- A fingertip grip that slides sideways to set the air in a furnace door; 1,500 a year.
- Datum: the door skin's front face.
- The skin is 1 mm thick, with a level slot 24.8 mm long and 7 mm high. The slot's ends must stop the travel at 18 mm.
- Behind the skin, and touching it, a 0.5 mm spring leaf moves with the grip. It has a 4.2 mm hole and is clamped by a 0.5 mm lock washer and an M4 nut 3.2 mm high.
- Clamping must not pinch the skin.
- A level handle bar, 14 mm across, has its axis 29 mm in front of the datum and 13 mm above the slot's middle. A fixed tray lies 22 mm behind the datum.
- Sliding takes about 3 N, at most 5 N, sometimes in gloves. The door is warm and is wiped with alcohol.

Travel and clamping fix the neck. At 6.8 mm across in a 24.8 mm slot it leaves exactly 18 mm of movement, with 0.2 mm of play in the slot's height. Its shoulder ends level with the skin's rear face. The nut therefore clamps the leaf against the shoulder and leaves the skin free.

The grip is a 12 mm ball with its underside cut flat 1.5 mm in front of the skin, so it never rubs there. Its tip stands 12 mm out, and the ball clears the handle bar by 13 mm.

A 4 mm stud, 7 mm long, takes the M4 thread. Leaf, washer and nut use 4.2 mm of it. The end has a 0.5 mm chamfer to start the nut. At the shoulder a groove, 2.9 mm across and 1.5 mm wide, relieves the thread. Without it, cutting the thread usually leaves about 2.1 mm, three pitches, without full thread at the shoulder, yet the nut must seat only 1 mm from it, so it could jam before it clamps the leaf. With the groove, the nut still grips 2.7 mm of thread. The leaf's hole has 0.65 mm of play all round the groove, so the leaf is centred before the nut is tightened.

All of it is round about one axis, so I turn it from stainless 303, which cuts freely and withstands warmth and alcohol.

CAD program (FreeCAD, mm):

```python
"""Slider knob."""

import FreeCAD as App
import Part
from FreeCAD import Vector

SHEET = 1
KNOB_D = 12
KNOB_NECK = 6.8
KNOB_OUT = 6
KNOB_UNDER = 4.5
KNOB_STUD = 7
RELIEF_D = 2.9
RELIEF_W = 1.5

# Ball with a flat underside
ball = Part.makeSphere(KNOB_D / 2, Vector(0, 0, KNOB_OUT))
under = Part.makeBox(
    2 * KNOB_D, 2 * KNOB_D, KNOB_D,
    Vector(-KNOB_D, -KNOB_D, KNOB_OUT - KNOB_UNDER - KNOB_D),
)
ball = ball.cut(under)

neck = Part.makeCylinder(KNOB_NECK / 2, KNOB_OUT, Vector(0, 0, -SHEET))

# Stud with a chamfered tip
tip_z = -SHEET - KNOB_STUD
stud = Part.makeCylinder(2, KNOB_STUD, Vector(0, 0, tip_z))
tip = [e for e in stud.Edges if abs(e.CenterOfMass.z - tip_z) < 0.01]
stud = stud.makeChamfer(0.5, tip)

# Thread relief at the shoulder, so that the nut can clamp the leaf
relief_at = Vector(0, 0, -SHEET - RELIEF_W)
relief = Part.makeCylinder(KNOB_NECK / 2, RELIEF_W, relief_at)
relief = relief.cut(Part.makeCylinder(RELIEF_D / 2, RELIEF_W, relief_at))
stud = stud.cut(relief)

knob = ball.multiFuse([neck, stud]).removeSplitter()

result = knob
Part.show(result)
```
